- Anchors the screw that tensions a crawler's track belt. One sits at each end of the idler axle; 60 a year.
- Datum: x 0 is the outer face of the side frame, a 4 mm plate; y runs aft from the idler axle, z up from it.
- The axle's end has an M6 cross thread at x 8. An M6 x 70 hexagon screw pulls it aft, and the axle moves from y -12 to 3.
- Two countersunk M5 screws come through the frame from inside at y 42, z ±13.
- Pull of the screw: up to 1,000 N forward.
- Room: x 0 to 22, y 20 to 100.
- Surroundings: brackish water; adjusted at the tank with a spanner.

Two crossing sets of holes in a small lump of metal: that is square bar, sawn off and drilled in a jig. I take 316, since the threads sit in brackish water and must still turn after a season.

The 16 mm square puts its middle 8 mm off the frame, exactly on the screw's line, so the M6 clearance hole goes through the centre and the axle is pulled straight. A length of 40 leaves 7 mm from the middle of each M5 hole to the end.

The pull acts 8 mm off the plate and tries to tip the block about its front edge, also 8 mm from the screws. That puts about 500 N of tension and 500 N of shear on each M5, which is little for its size. Their threads run through the full 16 mm.

The block is the same either way up, so it fits both sides.

The model, in build123d:

```python
"""Tension block. The origin is its middle, which is x 8, y 42, z 0 in the brief."""

from typing import NamedTuple
from build123d import *

RIGHT = (1, 0, 0)
AFT = (0, 1, 0)
BOTH = (1, -1)
PITCH = {3: 0.5, 4: 0.7, 5: 0.8, 6: 1, 8: 1.25, 10: 1.5, 12: 1.5, 20: 1.5}  # ISO coarse; M12 and M20 are fine, as on glands to EN 60423
CLEARANCE = {3: 3.4, 4: 4.5, 5: 5.5, 6: 6.6, 8: 9, 10: 11, 12: 13}


class Holes(NamedTuple):
    """Like holes: their mouths, the way in, the drill and its full-diameter depth."""

    points: list
    along: tuple
    d: float
    depth: float
    thread: int = 0
    thread_depth: float = 0
    sink: float = 0
    blind: bool = False
    reamed: bool = False


def clear(m, depth, along, points):
    return Holes(points, along, CLEARANCE[m], depth)


def tapped(m, depth, along, points):
    return Holes(points, along, round(m - PITCH[m], 1), depth, m, depth)


TENSION_BLOCK = (16, 16, 40)
TENSION_SCREW_Z = 13
TENSION_BLOCK_HOLES = [tapped(5, TENSION_BLOCK[0], RIGHT, [(-TENSION_BLOCK[0] / 2, 0, s * TENSION_SCREW_Z) for s in BOTH]), clear(6, TENSION_BLOCK[1], AFT, [(0, -TENSION_BLOCK[1] / 2, 0)])]


def seats(holes, lift=0):
    """A place at each hole's mouth, with z pointing out of it."""
    out = -Vector(holes.along)
    return [Location(Plane(origin=Vector(point) + out * lift, z_dir=out)) for point in holes.points]


def drill(*groups):
    for holes in groups:
        r, wide = holes.d / 2, max(holes.sink, holes.thread, holes.d) / 2
        wall = [(wide, 0), (r, r - wide)] if holes.sink else [(wide, 0)]
        if holes.blind:
            wall += [(wide, -holes.thread_depth), (r, -holes.thread_depth), (r, -holes.depth), (0, -holes.depth - 0.6 * r)]
        else:
            wall += [(wall[-1][0], -holes.depth), (0, -holes.depth)]
        cutter = Solid.revolve(Face(Wire.make_polygon([(x, 0, z) for x, z in dict.fromkeys([(0, 0), *wall])])), 360, Axis.Z)
        with Locations(*seats(holes)):
            add(cutter, mode=Mode.SUBTRACT)


with BuildPart() as block:
    Box(*TENSION_BLOCK)
    drill(*TENSION_BLOCK_HOLES)

result = block.part
```
